A lid on the side of a robot's wrist that also carries the outer end of a gear shaft. Depths are from the outer face of the wrist's cheek, which the lid may not pass.

- Recess in the aluminium cheek: 78 mm in diameter, 4 mm deep, with three M3 threads on a 67 mm circle. Behind it is a 57 mm chamber with gear oil.
- A bronze worm wheel turns in the chamber; its side is 9.5 mm deep.
- The shaft ends in a 10 mm journal from 9 to 3 mm deep, for a 10 x 22 x 6 ball bearing that also locates the shaft endways.
- Bearing load: up to 0.7 kN across and 0.35 kN along the shaft.
- The shaft's position sets the worm's mesh to hundredths of a millimetre, so the lid may have no play sideways.
- It must come off again for service without prying on the finished surface.
- 25 a year.

No play sideways means that screws alone cannot place this lid. I turn its rim to 78.05 mm, so it presses into the 78 mm recess by 0.05 mm and centres itself. Bearing seat and rim are turned in one chucking, which keeps them concentric.

The disc is 4 mm thick and ends flush with the cheek. A 30 mm boss reaches inward to 8.5 mm depth and stops 1 mm short of the wheel. In it a 21.99 mm seat grips the bearing's outer ring lightly, so the ring neither creeps nor rattles. Behind the ring a 0.5 mm relief keeps the shaft's end free, and 2.5 mm of closed floor holds the oil in. Oil can also creep under the disc to the five screw holes, so liquid gasket goes on the disc's seat and on the screws.

Three countersunk M3 holes take the endways load and leave nothing standing proud. Two M4 threads on the same circle take set screws that push the lid out for service. The 4 mm long ones that fill the threads are too short for that, as the bearing lets go only after more than 5 mm, so 12 mm long ones take their place for the job. 6061-T6 matches an aluminium wrist's growth with heat, so the press fit holds when it warms.

The model, in FreeCAD:

```python
"""Roll cover. z runs outward along the shaft from the wrist's centre; the cheek's outer face is at z = 57, so a depth is 57 - z."""

import math
import FreeCAD as App
import Part
from FreeCAD import Vector

CLEAR = {2.5: 2.9, 3: 3.4, 4: 4.5, 5: 5.5, 6: 6.6, 8: 9, 10: 11, 12: 13.5}
BEARINGS = {"71800": (10, 19, 5), "688": (8, 16, 5), "6900": (10, 22, 6), "6000": (10, 26, 8), "6002": (15, 32, 9), "6004": (20, 42, 12), "6904": (20, 37, 9), "6805": (25, 37, 7)}
COVER_PRESS = 0.05
RING_PRESS = 0.01
CHEEK_Y = (26.5, 57)
WHEEL_Y = (38.5, 47.5)
SIDE_COVER_D = 78
SIDE_COVER_T = 4
SIDE_SCREW_R = 33.5
JACKING_SCREW = (4, 4)
ROLL_BEARING = "6900"


def polar(radius, angle):
    return (radius * math.cos(math.radians(angle)), radius * math.sin(math.radians(angle)))


def ring_of(radius, count, start=0):
    return [polar(radius, start + k * 360 / count) for k in range(count)]


def half_section(profile):
    """Corners (diameter, z) or (diameter, z, chamfer) of a turned piece, as points (radius, 0, z)."""
    points, section = [Vector(p[0] / 2, 0, p[1]) for p in profile], []
    for k, (corner, here) in enumerate(zip(profile, points)):
        ends = [here + (points[j % len(points)] - here).normalize() * corner[2] for j in (k - 1, k + 1)] if len(corner) > 2 else [here]
        section += ends
    return section


def turn(profile):
    points = half_section(profile)
    face = Part.Face(Part.makePolygon(points + points[:1]))
    return face.revolve(Vector(0, 0, 0), Vector(0, 0, 1), 360)


def bore(shape, d, z0, z1, spots):
    return shape.cut([Part.makeCylinder(d / 2, z1 - z0, Vector(x, y, z0)) for x, y in spots])


def countersunk(shape, m, through, z, spots):
    hole = turn([(0, 0), (2.24 * m, 0), (CLEAR[m], (CLEAR[m] - 2.24 * m) / 2), (CLEAR[m], -through), (0, -through)])
    return shape.cut([hole.translated(Vector(x, y, z)) for x, y in spots])


COVER_Y = CHEEK_Y[1] - SIDE_COVER_T
SIDE_SCREWS = ring_of(SIDE_SCREW_R, 3, 60)
ROLL_BEARING_Y = WHEEL_Y[1] + 0.5
ROLL_END_SEAT, ROLL_END_L = BEARINGS[ROLL_BEARING][1:]
ROLL_END = ROLL_BEARING_Y + ROLL_END_L
ROLL_COVER = [(0, ROLL_END + 0.5), (18, ROLL_END + 0.5), (18, ROLL_END), (ROLL_END_SEAT - RING_PRESS, ROLL_END), (ROLL_END_SEAT - RING_PRESS, ROLL_BEARING_Y + 0.5, 0.3),
              (30, ROLL_BEARING_Y + 0.5, 0.5), (30, COVER_Y), (SIDE_COVER_D + COVER_PRESS, COVER_Y, 0.5), (SIDE_COVER_D + COVER_PRESS, CHEEK_Y[1], 0.5), (0, CHEEK_Y[1])]
COVER_JACKS = ring_of(SIDE_SCREW_R, 2, 90)


def side_cover(profile):
    return countersunk(turn(profile), 3, SIDE_COVER_T, CHEEK_Y[1], SIDE_SCREWS)


cover = side_cover(ROLL_COVER)
cover = bore(cover, JACKING_SCREW[0], COVER_Y, CHEEK_Y[1], COVER_JACKS)

result = cover.removeSplitter()
Part.show(result)
```
